The forearm of a palletizing robot joins the elbow drive to a free-swinging wrist. Datum: elbow axis, at the wrist's mid-plane; x ahead, y towards the lower arm, z up.

- Elbow reducer: seats at y = 120 facing +y; flange 221 mm, spigot 186 mm, sixteen M10 on a 204 mm circle.
- Motor, coaxial: seats at y = 38 facing −y; spigot 110 mm, four M8 on a 145 mm circle. Grease fills the space between.
- Wrist pivot: x = 750, z = 0. The wrist is 60 mm wide; a 55 mm bearing sits each side, 41 to 58 mm from mid-plane, between a 7 mm seal and a 92 mm cap.
- Buffers meet it at x = 145, y = 160 to 196: one from below at z = 0, one from above at z = 48.
- Two cable brackets on the −y side, at x = 117, z = 92 and x = 358, z = 23.
- Pointer for the elbow's zero mark: seats at y = 142 facing +y; two M4, 14 mm apart, centred on x = −45, z = −109.
- Load at the wrist: 800 N down and 1,500 N along the arm, threefold in a stop; elbow torque 3,060 N m.
- Every kilogram loads two drives.
- 300 a year.

The drive sits well to one side of the wrist, so the arm must swing across as it runs forward. A hollow casting does that in one light piece: A356 in T6, sand cast on its side round a single core. Walls are 7 to 9 mm.

The core is held at the fork and in a window of about 90 × 44 mm in the far wall, and leaves through both. The fork's cheeks are 30 mm thick and 66 mm apart, leaving 3 mm each side of the wrist. The wall behind them is 26 mm, because the lower cheek is fed through it in the mould.

One lug, 42 mm along the arm and 48 mm high, meets both buffers. Pads stand 4 mm proud for the two brackets.

Reducer seat, motor bore and both cheeks are finished in one set-up. That keeps the motor's pinion in line with the reducer. The M10 screws get 28 mm of thread, 2.8 diameters, as aluminium needs.

The part in build123d (millimetres):

```python
"""Forearm.

The arm points to -x here, so each x has the opposite sign to the brief's; y and z are the brief's.
"""

import math
from functools import cache
from typing import NamedTuple
from build123d import *

def near(y, x=0, z=0):
    """A face that looks to -y; its sketch has this program's x and z."""
    return Plane((x, y, z), x_dir=(1, 0, 0), z_dir=(0, -1, 0))


def far(y, x=0, z=0):
    return Plane((x, y, z), x_dir=(1, 0, 0), z_dir=(0, 1, 0))


def top(z, x=0, y=0, turn=0):
    return Plane((x, y, z), x_dir=(*polar(1, turn), 0), z_dir=(0, 0, 1))


def radial(r, angle, y, z=0, turn=0):
    """A face that looks to -y, r from a horizontal axis; its x is turned so far from the radius."""
    (u, w), (a, b) = polar(r, angle), polar(1, angle + turn)
    return Plane((u, y, z + w), x_dir=(a, 0, b), z_dir=(0, -1, 0))


def polar(r, angle):
    return r * math.cos(math.radians(angle)), r * math.sin(math.radians(angle))


def circle_of(r, count, start=None):
    start = 180 / count if start is None else start
    return tuple(polar(r, start + k * 360 / count) for k in range(count))


def grid(x, y):
    return tuple(dict.fromkeys((i * x / 2, j * y / 2) for i, j in ((1, 1), (-1, 1), (-1, -1), (1, -1))))


PITCH = {3: 0.5, 4: 0.7, 5: 0.8, 6: 1, 8: 1.25, 10: 1.5, 12: 1.75, 16: 2}
CLEAR = {3: 3.4, 4: 4.5, 5: 5.5, 6: 6.6, 8: 9, 10: 11, 12: 13.5, 16: 17.5}
TAP_DRILL = {3: 2.5, 4: 3.3, 5: 4.2, 6: 5, 8: 6.8, 10: 8.5, 12: 10.2, 16: 14}


class Screws(NamedTuple):
    """Screws in the tapped holes of a face; grip is what they clamp between that face and their heads."""
    face: Plane
    spots: tuple
    d: int
    length: float
    grip: float
    fine: float = 0

    @property
    def pitch(self):
        return self.fine or PITCH[self.d]

    @property
    def core(self):
        return self.d - self.fine if self.fine else TAP_DRILL[self.d]

    @property
    def tapped(self):
        return math.ceil(self.length - self.grip + 2 * self.pitch)

    @property
    def drilled(self):
        return math.ceil(self.tapped + 2.5 * self.pitch)

    def heads(self):
        return [self.face.location * Pos(x, y, self.grip) for x, y in self.spots]


class Seat(NamedTuple):
    """A round milled face or bore: its floor, diameter, height, the cast hole in it, and the lead-in at its mouth."""
    floor: Plane
    d: float
    height: float
    hole: float = 0
    lead: float = 0


class Port(NamedTuple):
    """A drilled passage."""
    face: Plane
    d: float
    depth: float


class Motor(NamedTuple):
    frame: float
    length: float
    cap: float  # length of the encoder cap
    flange: float
    spigot: float
    circle: float
    screw: int
    shaft: float
    stub: float
    key: tuple  # width, height, length
    shaft_screw: int
    core: tuple  # diameter and length of the magnets
    sockets: tuple  # height of the power and the encoder socket, and the length of their elbows


class Reducer(NamedTuple):
    """A two-stage cycloidal reducer; z runs from the seat of its case toward the output."""
    flange_d: float
    flange: float
    sunk: float  # depth of the counterbores in the flange
    spigot_d: float
    spigot: float
    nose: float
    carrier_d: float
    back: float
    out: float
    bore: float
    case_spots: tuple
    case_screw: int
    carrier_spots: tuple
    carrier_screw: int
    cord: float  # of its O-rings
    ring: float  # bore of the O-ring in the output face
    pins: int
    module: float
    sun: int
    planet: int
    planets: int
    gear_width: float
    dowel: tuple = ()  # x, y of the dowel that clocks the output face; it lies clear of the spur gears, so an anvil backs the carrier while it is pressed in

    @property
    def crank_circle(self):
        return self.module * (self.sun + self.planet) / 2

    @property
    def ratio(self):
        return 1 + self.pins * self.planet / self.sun


class Sheet(NamedTuple):
    """A sheet piece in the flat: corners (x, y, radius), holes (x, y, d), tapped holes, bends (x, angle), windows, engraved tick."""
    t: float
    corners: tuple
    holes: tuple = ()
    tapped: tuple = ()
    bends: tuple = ()
    windows: tuple = ()
    tick: tuple = ()


def box_corners(x0, x1, y0, y1, r):
    return (x0, y0, r), (x1, y0, r), (x1, y1, r), (x0, y1, r)


def holes_for(spots, d, x=0):
    return tuple((x + u, v, d) for u, v in spots)


FOREARM = 750
DRAFT, LUG_DRAFT, STOCK, LEAD = 1.5, 1, 3, 1
PLUG = (10, 1, 8)  # DIN 908: thread, pitch, length
WAIST_MOTOR = SHOULDER_MOTOR = Motor(130, 258, 40, 12, 110, 145, 8, 24, 36, (8, 7, 20), 8, (72, 120), (99, 80, 66))
ELBOW_MOTOR = SHOULDER_MOTOR._replace(length=228, core=(72, 90), sockets=(80, 57, 15))
ELBOW_REDUCER = Reducer(221, 22, 0, 186, 13, 49, 156, -14, 55, 30, circle_of(102, 16), 10, circle_of(57, 12), 12, 3, 84, 40, 1.25, 18, 54, 3, 11, (-68, 0))
ELBOW_SEAT_Y = 120
ELBOW_MOTOR_Y = 38
FORK_CORE = 42
CAP_T = 3.5
CAP_GAP = 0.5
FORK_IN = 33
FORK_OUT = 63
WRIST_BEARING = (30, 55, 17, 13)
WRIST_CAP_D = 92
WRIST_CAP_SPOTS = circle_of(39, 6, 30)
ELBOW_STOP_R, ELBOW_LUG_Y = 145, (160, 196)
ELBOW_MARK_ANGLE = 292.5
FORE_ROOT_R, FORE_TIP_R, FORE_FAR_Y, FORE_PARTING, FORE_WALL, FORE_NEAR_WALL, FORE_STEP = 122, 50, 135, 43, 8, 9, 7
FORE_DISH, FORE_FLOOR, FORE_ROOM_R, FORK_DEPTH = (112, 41), 26, 85, 72
FORK_WALL = 26  # between the cheeks; in the mould the lower cheek is fed through it
FORE_LUG = (42, 48)  # along and across the forearm; it meets a buffer on either side
POINTER_PAD, POINTER_PAD_HALF, POINTER_PAD_RUN, POINTER_PAD_Y = (104, 126), 18, 14, ELBOW_SEAT_Y + ELBOW_REDUCER.flange
ELBOW_POINTER_SPOTS = ((118, 7), (118, -7))
FORE_NEAR = ((-610, -FORK_OUT - FORE_STEP), (150, 38))  # ends of the slanted near face: x, y
FORE_FAR = ((-580, FORK_OUT), (-160, FORE_FAR_Y))
FORE_WINDOW = (-420, 18, 90, 44)  # x, z, length, width
FORE_SLANT = math.degrees(math.atan2(FORE_NEAR[1][1] - FORE_NEAR[0][1], FORE_NEAR[1][0] - FORE_NEAR[0][0]))
FORE_NEAR_FACE = Plane((*FORE_NEAR[0], 0), x_dir=(*polar(1, FORE_SLANT), 0), y_dir=(0, 0, 1))
MID_BRACKET_FACE, ROOT_BRACKET_FACE = (Plane(FORE_NEAR_FACE.location * Pos(along, z, 4)) for along, z in ((254, 23), (497, 92)))
BRACKET_T = 5
ELBOW_POINTER = Sheet(3, ((111, -26, 2), (118, -26, 4), (137, -10, 2), (137, 10, 2), (118, 26, 4), (111, 26, 2)), holes_for(ELBOW_POINTER_SPOTS, CLEAR[4]), tick=((125, 0), (136, 0)))


def case_screws(face, reducer, length):
    return Screws(face, reducer.case_spots, reducer.case_screw, length, reducer.flange - reducer.sunk)


def motor_screws(face, motor, length):
    return Screws(face, circle_of(motor.circle / 2, 4), motor.screw, length, motor.flange)


def plugs(face, *spots):
    return Screws(face, spots or ((0, 0),), PLUG[0], PLUG[2], 0, PLUG[1])


def facing(floor, d, hole=0):
    return Seat(floor, d, STOCK + 1, hole)


def fork_seats(face):
    return facing(face, 2 * FORE_TIP_R - 2, FORK_CORE), Seat(face.offset(FORK_IN - FORK_OUT - 1), WRIST_BEARING[1], FORK_OUT - FORK_IN + 1, FORK_CORE, LEAD)


FORK_FACES = (near(-FORK_OUT, -FOREARM), far(FORK_OUT, -FOREARM))
FORE_NEAR_SEATS = (facing(near(ELBOW_MOTOR_Y), 196, 96), Seat(near(FORE_DISH[1] + FORE_FLOOR + 2), ELBOW_MOTOR.spigot, FORE_DISH[1] + FORE_FLOOR + 2 - ELBOW_MOTOR_Y, 96, LEAD), *fork_seats(FORK_FACES[0]))
FORE_FAR_SEATS = (Seat(far(ELBOW_SEAT_Y), ELBOW_REDUCER.flange_d + 3, POINTER_PAD_Y - ELBOW_SEAT_Y + 1, 164), Seat(far(ELBOW_SEAT_Y - 15), ELBOW_REDUCER.spigot_d, 15, 164, LEAD), *fork_seats(FORK_FACES[1]))
ELBOW_CASE_SCREWS = case_screws(far(ELBOW_SEAT_Y), ELBOW_REDUCER, 50)
ELBOW_POINTER_SCREWS = Screws(Plane(far(POINTER_PAD_Y).location * Rot(0, 0, -ELBOW_MARK_ANGLE)), ELBOW_POINTER_SPOTS, 4, 12, ELBOW_POINTER.t)
ELBOW_MOTOR_SCREWS = motor_screws(near(ELBOW_MOTOR_Y), ELBOW_MOTOR, 30)
ELBOW_PLUGS = plugs(near(ELBOW_MOTOR_Y), (0, 77), (0, -77))
FORE_PORTS = tuple(Port(near(ELBOW_MOTOR_Y, *s), ELBOW_PLUGS.core, FORE_FLOOR + 8) for s in ELBOW_PLUGS.spots)
WRIST_CAP_SCREWS = tuple(Screws(face, WRIST_CAP_SPOTS, 4, 12, CAP_T + CAP_GAP) for face in FORK_FACES)
ROOT_BRACKET_SCREWS = Screws(ROOT_BRACKET_FACE, grid(24, 0), 6, 14, BRACKET_T)
MID_BRACKET_SCREWS = Screws(MID_BRACKET_FACE, grid(0, 40), 6, 14, BRACKET_T)
BELOW = (Align.CENTER, Align.CENTER, Align.MAX)


def corner_arcs(corners):
    """For each corner (x, y, radius): where its rounding starts, its middle, and where it ends."""
    arcs = []
    for before, (x, y, *r), after in zip(corners[-1:] + corners[:-1], corners, corners[1:] + corners[:1]):
        here = Vector(x, y)
        back, on = (Vector(*before[:2]) - here).normalized(), (Vector(*after[:2]) - here).normalized()
        half, r = math.radians(back.get_angle(on)) / 2, r[0] if r else 0
        arcs.append((here + back * (r / math.tan(half)), here + (back + on).normalized() * (r / math.sin(half) - r), here + on * (r / math.tan(half))))
    return arcs


def arc_face(arcs):
    edges = []
    for (start, middle, end), following in zip(arcs, arcs[1:] + arcs[:1]):
        if (end - start).length > 1e-6:
            edges.append(Edge.make_three_point_arc(start, middle, end))
        if (following[0] - end).length > 1e-6:
            edges.append(Edge.make_line(end, following[0]))
    face = Face(Wire(edges))
    return face if face.normal_at().Z > 0 else -face


def outline(*corners):
    """A polygon whose corners (x, y, radius) are rounded."""
    return arc_face(corner_arcs(corners))


def belt(*circles, inset=0):
    """The outline that runs anticlockwise round circles (x, y, radius); a negative radius is a hollow."""
    circles = [(Vector(x, y), r - inset) for x, y, r in circles]
    normals = []
    for (a, ra), (b, rb) in zip(circles, circles[1:] + circles[:1]):
        normals.append(math.degrees(math.atan2((b - a).Y, (b - a).X) - math.acos((ra - rb) / (b - a).length)))
    arcs = []
    for (centre, r), start, end in zip(circles, normals[-1:] + normals[:-1], normals):
        sweep = (end - start) % 360 if r > 0 else -((start - end) % 360)
        arcs.append(tuple(centre + Vector(*polar(r, start + sweep * k)) for k in (0, 0.5, 1)))
    return arc_face(arcs)


def disc(r, x=0, y=0):
    return Pos(x, y) * Face(Wire.make_circle(r))


def prism(face, plane, length, taper=0):
    """The sketch on that plane, extruded along its normal (against it if the length is negative)."""
    face = plane * face if length > 0 else -(plane * face)
    way = plane.z_dir * length
    return Solid.extrude_taper(face, way, taper) if taper else Solid.extrude(face, way)


def drafted(face, parting, ahead, behind, taper=DRAFT):
    """The sketch on the parting plane, drawn out to both sides with draft."""
    return prism(face, parting, ahead, taper).fuse(prism(face, parting, -behind, taper)).solid()


def turned(plane, *corners):
    """The profile (r, z, radius) revolved about the plane's normal."""
    return plane * Solid.revolve(Plane.XZ * outline(*corners), 360, Axis.Z)


def edges_in(solid, plane):
    return [e for e in solid.edges() if all(abs(plane.to_local_coords(e @ t).Z) < 1e-3 for t in (0, 0.3, 1))]


def rounded(solid, plane, r):
    return solid.fillet(r, edges_in(solid, plane))


def boss(face, plane, depth, taper=DRAFT, edge=2):
    """A pad whose top is the sketch on that plane; it widens down into the piece."""
    grown = Face(face.outer_wire().offset_2d(depth * math.tan(math.radians(taper)), Kind.INTERSECTION)) if taper else face
    pad = prism(grown if grown.normal_at().Z > 0 else -grown, plane.offset(-depth), depth, taper)
    return rounded(pad, plane, edge) if edge else pad


def stadium(length, width, x=0, y=0):
    return belt((x - (length - width) / 2, y, width / 2), (x + (length - width) / 2, y, width / 2))


def blend(solid, r):
    """Adds the solid, with a fillet where it meets the piece."""
    add(solid)
    fillet(edges(Select.NEW), r)


def remove(*solids):
    add(list(solids), mode=Mode.SUBTRACT)


def bore(*seats):
    for seat in seats:
        r, h, lead = seat.d / 2, seat.height, seat.lead
        mouth = ((r, h - lead), (r + lead, h), (r + lead, h + 0.5), (0, h + 0.5)) if lead else ((r, h), (0, h))
        remove(turned(seat.floor, (0, 0), (r, 0), *mouth))


def tap(*patterns):
    """Threads at their major diameter, with the drilled hole beyond."""
    for p in patterns:
        hole = turned(Plane.XY, (0, 0.3), (0, -p.drilled), (p.core / 2, -p.drilled), (p.core / 2, -p.tapped), (p.d / 2, -p.tapped), (p.d / 2, 0.3))
        remove(*(p.face.location * Pos(x, y) * hole for x, y in p.spots))


def drill(*ports):
    for port in ports:
        with Locations(port.face):
            Cylinder(port.d / 2, port.depth, align=BELOW, mode=Mode.SUBTRACT)


def fore_outline(inset=0):
    """A humped back and an arched belly between the root and the tip."""
    return belt((0, 0, FORE_ROOT_R), (0, -2380, 2500), (-745, 1551, -1500), (-FOREARM, 0, FORE_TIP_R), (-400, -944, -900), inset=inset)


def fore_plan(near_in=0, far_in=0):
    """The forearm seen from above: it swings over from the elbow reducer to the wrist's centre line."""
    (x0, y0), (x1, y1) = FORE_NEAR
    (x2, y2), (x3, y3) = FORE_FAR
    plan = outline((-850, y0 + near_in), (x0, y0 + near_in, 600), (x1, y1 + near_in), (x1, y3 - far_in), (x3, y3 - far_in, 400), (x2, y2 - far_in, 600), (-850, y2 - far_in))
    return prism(plan, top(-150), 300)


def softened(solid, r):
    """The solid with the edges round its near and far faces rounded."""
    sides = [e for f in solid.faces() if abs(f.normal_at().Y) < 0.5 for e in f.edges()]
    ends = [e for f in solid.faces() if abs(f.normal_at().Y) > 0.5 for e in f.edges()]
    return solid.fillet(r, [e for e in solid.edges() if e in sides and e in ends])


def fore_crease():
    """The field of the near face that is set back by a step."""
    return outline((-830, -70), (-712, -70), (-696, 0, 60), (-560, 52, 500), (-440, 79, 100), (-410, 110), (-830, 110))


@cache
def fore_window():
    x, z, length, width = FORE_WINDOW
    return prism(stadium(length, width, x, -z), far(FORE_PARTING + 10), 95, DRAFT)


@cache
def forearm_room():
    with BuildPart() as room:
        add(softened((drafted(fore_outline(FORE_WALL), near(FORE_PARTING), 130, 100) & fore_plan(FORE_NEAR_WALL, FORE_WALL)).solid(), 5))
        behind_crease = Face(fore_crease().outer_wire().offset_2d(FORE_WALL))  # the core steps back with the skin, so the wall stays even
        remove(prism(behind_crease, near(0), 100).cut(fore_plan(FORE_STEP + FORE_WALL - 1)))
        remove(prism(disc(FORE_ROOT_R - 2), near(150), 200), prism(outline(*box_corners(-FOREARM - 70, FORK_DEPTH + FORK_WALL - FOREARM, -70, 70, 0)), near(100), 200))
        remove(prism(outline(*box_corners(-24, 28, -14, 40, 8)), ROOT_BRACKET_FACE, -24))
        remove(prism(outline(*box_corners(-12, 12, -31, 31, 8)), MID_BRACKET_FACE, -24))
        remove(prism(outline(*box_corners(-174, -90, -16, 64, 8)), near(150), 42))  # backs the stop's lug
        add(prism(disc(20), Plane.YZ.offset(FORK_DEPTH - FOREARM - 5), FORK_WALL + 10))
        add(fore_window())
        add(prism(outline(*box_corners(-FOREARM - 70, FORK_DEPTH - FOREARM, -FORK_IN, FORK_IN, 8)), top(-70), 140))
    return room.part


@cache
def forearm_skin():
    with BuildPart() as skin:
        add(softened((drafted(fore_outline(), near(FORE_PARTING), 130, 100) & fore_plan()).solid(), 3))
        remove(prism(fore_crease(), near(0), 100).cut(fore_plan(FORE_STEP)))
        for face in FORK_FACES:
            add(boss(disc(WRIST_CAP_D / 2 - 1), face.offset(STOCK), STOCK + 4, 3, 0))
        remove(*(prism(disc(FORK_CORE / 2, -FOREARM), near(FORE_PARTING), length, -1) for length in (120, -40)))
        blend(boss(stadium(44, 20), ROOT_BRACKET_FACE, 7, 10, 0), 3)
        blend(boss(Rot(0, 0, 90) * stadium(60, 20), MID_BRACKET_FACE, 7, 15, 0), 3)
        blend(boss(outline(*box_corners(-FORE_LUG[0] / 2, FORE_LUG[0] / 2, -FORE_LUG[1], 0, 3)), far(ELBOW_LUG_Y[1], -ELBOW_STOP_R), ELBOW_LUG_Y[1] - FORE_FAR_Y + 8, LUG_DRAFT), 5)
        pad, parting = outline(*box_corners(*POINTER_PAD, -POINTER_PAD_HALF, POINTER_PAD_HALF, 8)), radial(0, ELBOW_MARK_ANGLE, FORE_PARTING)
        add([prism(pad, parting, FORE_PARTING - POINTER_PAD_Y, LUG_DRAFT), prism(pad, parting, POINTER_PAD_RUN, 25)])
        r, y = FORE_DISH
        remove(turned(far(0), (0, -20), (r + 2, -20), (r, y, 8), (96, y), (93, ELBOW_MOTOR_Y - STOCK), (53, ELBOW_MOTOR_Y - STOCK), (52, FORE_PARTING), (53, y + FORE_FLOOR), (FORE_ROOM_R, y + FORE_FLOOR, 5),
                      (FORE_ROOM_R + 2, ELBOW_SEAT_Y + STOCK), (109, ELBOW_SEAT_Y + STOCK), (110, POINTER_PAD_Y + 1), (0, POINTER_PAD_Y + 1)))
    return skin.part


@cache
def forearm_casting():
    with BuildPart() as casting:
        add(forearm_skin())
        remove(forearm_room())
    return casting.part


@cache
def make_forearm():
    with BuildPart() as arm:
        add(forearm_casting())
        bore(*FORE_NEAR_SEATS, *FORE_FAR_SEATS)
        tap(ELBOW_CASE_SCREWS, ELBOW_POINTER_SCREWS, ELBOW_MOTOR_SCREWS, ELBOW_PLUGS, *WRIST_CAP_SCREWS, ROOT_BRACKET_SCREWS, MID_BRACKET_SCREWS)
        drill(*FORE_PORTS)
    return arm.part


result = make_forearm()
```
